- Closes an idler housing and takes the pull of the belt's tensioning screws.
- Datum: the housing's end face, with the idler-axle height and centre plane as zero.
- Housing face: 42 wide x 46 mm high. M3 threads 7 mm deep at ±11.5 across, ±18.5 in height; two 3 mm pins stand 3 mm out at ±12.5 across, 7 mm below zero.
- Two M4 x 30 screws run through at ±12.5 across, height 0, into an 8 mm axle. The axle's centre lies 20 mm inside the face in use, and 25.5 to 17 mm over its adjustment.
- Each screw pulls inward with up to 235 N. It is turned by hand key from outside, and its head must not stand out.
- Indoors; 400 caps a year.

The screws pull the cap onto the housing, so the belt load presses the joint shut and the small M3 screws only hold the cap in place. Each head bears on about 23 mm², so 235 N makes roughly 10 MPa. A 10 mm plate of 6061-T6, milled from flat bar in two set-ups and black anodised, is ample.

The tension heads sit in counterbores 7.5 mm wide and 4.5 mm deep. That leaves 5.5 mm of plate under them and puts the screw tips 24.5 mm inside the housing. In use the axle spans 16 to 24 mm, so its whole thread is engaged. At the slack end the tips still enter the axle by 3 mm.

The M3 heads are sunk 3.5 mm. Two slip holes, 3.05 mm wide and 4 mm deep, fit over the pins and keep the tension screws in line with the axle.

The model, in FreeCAD:

```python
"""End cap. Closes the idler block and carries the heads of the tension screws."""

import FreeCAD as App
import Part
from FreeCAD import Vector

CLEARANCE = {3: 3.4, 4: 4.5, 5: 5.5}
COUNTERBORE = {3: (6, 3.5), 4: (7.5, 4.5), 5: (10, 5.5)}  # ISO 4762 heads
DRILL_PAST = 2  # full drill diameter beyond a thread or a reamed length
LEAD_IN = 0.3
CORNER = 1
DOWEL_IN = 5
DOWEL_DRILL = 2.8
DOWEL_PRESS = 2.98
DOWEL_SLIP = 3.05
DOWEL_SLIP_DEPTH = 4
BEAM_W = 42
BLOCK_H = 46
CAP_T = 10
CAP_SCREWS = (23, 37)
TENSION_SPAN = 25
CAP_DOWEL = (12.5, -7)
Y = Vector(0, 1, 0)


def corners(a, b):
    """The four corners of a centred a x b pattern, in order round it."""
    return [(-a / 2, -b / 2), (a / 2, -b / 2), (a / 2, b / 2), (-a / 2, b / 2)]


CAP_DOWELS = [(-CAP_DOWEL[0], CAP_DOWEL[1]), CAP_DOWEL]
TENSION_SCREWS = [-TENSION_SPAN / 2, TENSION_SPAN / 2]


def lead_in(point, way, d):
    """Chamfers the mouth of a hole that opens along way at a point."""
    return Part.makeCone(d / 2 + LEAD_IN, d / 2, LEAD_IN, point, way * -1)


def bore(point, way, d, depth, chamfered=False):
    """A flat-bottomed hole that opens along way at a point."""
    tools = [Part.makeCylinder(d / 2, depth, point, way * -1)]
    if chamfered:
        tools.append(lead_in(point, way, d))
    return tools


def dowel_hole(point, way, tight):
    d, depth = (DOWEL_PRESS, DOWEL_IN) if tight else (DOWEL_SLIP, DOWEL_SLIP_DEPTH)
    return bore(point, way, DOWEL_DRILL, depth + DRILL_PAST) + bore(point, way, d, depth, chamfered=True)


def counterbored_hole(point, way, size, depth):
    return bore(point, way, CLEARANCE[size], depth) + bore(point, way, *COUNTERBORE[size])


def end_edges(part):
    """The outlines of the two faces that end a part along Y."""
    return [e for e in part.Edges if e.BoundBox.YLength < 0.1]


cap = Part.makeBox(BEAM_W, CAP_T, BLOCK_H, Vector(-BEAM_W / 2, 0, -BLOCK_H / 2))
cap = cap.makeFillet(CORNER, [e for e in cap.Edges if abs(e.Length - CAP_T) < 0.001])
cap = cap.makeChamfer(LEAD_IN, end_edges(cap))

holes = []
for x, z in corners(*CAP_SCREWS):
    holes += counterbored_hole(Vector(x, CAP_T, z), Y, 3, CAP_T)
for x in TENSION_SCREWS:
    holes += counterbored_hole(Vector(x, CAP_T, 0), Y, 4, CAP_T)
for x, z in CAP_DOWELS:
    holes += dowel_hole(Vector(x, 0, z), Y * -1, tight=False)

result = cap.cut(holes).removeSplitter()
Part.show(result)
```
